Water from cleaning and spilled drinks must not get under a metal control panel on top of a delivery robot. The panel is 2 mm aluminium, 180 × 60 mm with R8 corners, and is held 1.4 mm above the plastic cover by an upstand, 160 × 36 mm outside with R8 corners, centred under it; 2.9 mm screws pass down at the corners of a 168 × 48 mm rectangle. The seal fills the space between panel and cover outside that upstand, must come off with the panel and go back on in a repair, and is needed 1,500 times a year.

The upstand sets a gap of 1.4 mm, so thickness sets the squeeze. Closed-cell foam 2 mm thick is pressed by 30%, enough to follow an uneven moulding. The upstand stops the panel there, so the screws can't crush the foam further. Closed cells don't soak up water.

The outline matches the panel, which hides the seal and leaves no ledge for dirt. The opening is 161 × 37 mm and clears the upstand by 0.5 mm all round, so the ring drops over it and centres itself. That leaves a band 9.5 mm wide at the ends and 11.5 mm along the sides.

The screws pass through 3.2 mm holes inside this band, with foam on both sides of them. Outline, opening and holes are cut from strip in one stroke of a steel-rule die.

Besides the four corner holes there are two midway along the long sides, 48 mm apart, for screws that hold the panel's middle down. The corner screws are 168 mm apart, and even soft closed-cell foam, which pushes back with about 0.02 N/mm² at this squeeze, loads the panel with 2 × 11.5 × 0.02 = 0.46 N per mm of length. With the corner screws alone, that bows the panel's middle up by about 0.5 mm and leaves only 0.1 mm of the 0.6 mm squeeze, too little for an uneven moulding. With the middle two as well, the bow is under 0.05 mm. They need a change to both neighbours: the panel's designer is asked for two more 3.2 mm holes at the same places, and the cover's designer for a screw boss under each, like those at the corners.

The model, in FreeCAD:

```python
"""Panel gasket. Foam, drawn free; the button panel squeezes it by 30% before it meets the upstand"""

import FreeCAD as App
import Part
from FreeCAD import Vector

BUTTONS = (180, 60)
BUTTON_HOLES = (168, 48)
BUTTONS_R = 8
PANEL_HOLE = 3.2
BUTTON_OPENING = (156, 32)
UPSTAND_T = 2
GASKET_T = 2
SIDES = (-1, 1)


def grid(w, l, x=0.0, y=0.0):
    return [(x + sx * w / 2, y + sy * l / 2) for sx in SIDES for sy in SIDES]


def rounded_box(w, l, h, r):
    box = Part.makeBox(w, l, h, Vector(-w / 2, -l / 2, 0))
    return box.makeFillet(r, [e for e in box.Edges if e.BoundBox.ZLength > h / 2])


GASKET_OPENING, GASKET_OPENING_R = [size + 2 * UPSTAND_T + 1 for size in BUTTON_OPENING], 8.5

gasket = rounded_box(*BUTTONS, GASKET_T, BUTTONS_R)
gasket = gasket.cut(rounded_box(*GASKET_OPENING, GASKET_T, GASKET_OPENING_R))
for x, y in grid(*BUTTON_HOLES) + [(0, s * BUTTON_HOLES[1] / 2) for s in SIDES]:  # the middle two keep the panel from bowing
    gasket = gasket.cut(Part.makeCylinder(PANEL_HOLE / 2, GASKET_T, Vector(x, y, 0)))

result = gasket
Part.show(result)
```
